- Four of these raise and lower a mower's cutting deck and keep it level; 1,200 a year.
- Datum: the axis of a 25 mm cross shaft, to which the crank is welded.
- Deck pin: 150 mm to the rear. It turns in a flanged bronze bush, 20 mm outside and 8 mm long.
- Tie-rod joint: M10 stud, 55 mm below the axis and square to the line to the deck pin. Its ball stands 20 mm out from the crank's face.
- Swing: 26 degrees each way.
- Torque: 175 N m with the actuator stalled. If the deck jams at one corner, one crank gets all of it.
- On a 45 degree side slope the deck also pulls each pin sideways with about 64 N.
- The bushes on one shaft must end up in line.

All forces but a small side pull and the tie rod's lie in or near one plane, so the crank is a flat L, laser-cut from 6 mm S355 and not bent.

Each leg is the outline of two circles joined by tangents: 22 mm radius at the shaft, 18 at the deck pin, 22 at the tie rod. The long leg is widest where its moment is largest. With the whole 175 N m on one crank, the pin pushes with 1170 N. At 22 mm from the axis the arm is 43 mm wide and sees 1170 x 128 / (6 x 43² / 6) = 81 MPa. The side pull adds about 64 x 128 / (43 x 6² / 6) = 32 MPa.

The short leg is sized by twist. If a front corner jams, the torque goes forward through the tie rods, and one rod may take nearly all of it: 175 / 0.055 = 3180 N, 23 mm from the crank's middle. With a radius of only 14 mm at the tie rod, the leg would be 31 mm wide beside the stud's nut, and the twist would give 3180 x 23 / (0.29 x 31 x 6²) = 226 MPa in shear, 10% above the 205 MPa at which S355 yields. With 22 mm the leg is 44 mm wide and sees 3180 x 23 / (0.30 x 44 x 6²) = 154 MPa. Its end still stands 9 mm above the deck plate when the deck is fully raised.

The bush's seat keeps 8 mm of metal round it and is reamed after welding, in line with its partner. The shaft's hole is 25.3 mm, so the crank slides to its place before it is welded.

The part in OpenSCAD (millimetres):

```openscad
// Bell crank.

$fn = 96;

ARM = 150;
TIE_ARM = 55;
CRANK_T = 6;
LIFT_SHAFT_D = 25;
HANGER_BUSH = [16, 20, 26, 8];

// The area within a belt round two circles [u, v, r].
module band(a, b) {
    hull()
        for (c = [a, b])
            translate([c[0], c[1]])
                circle(r = c[2]);
}

module crank() {
    rotate([90, 0, 90])
        linear_extrude(height = CRANK_T, center = true)
            difference() {
                union() {
                    band([-ARM, 0, 18], [0, 0, 22]);
                    band([0, -TIE_ARM, 22], [0, 0, 22]);  // full width to its end: the tie rod twists it
                }
                circle(r = LIFT_SHAFT_D / 2 + 0.15);
                translate([-ARM, 0])
                    circle(d = HANGER_BUSH[1]);  // reamed
                translate([0, -TIE_ARM])
                    circle(d = 10.2);
            }
}

crank();
```
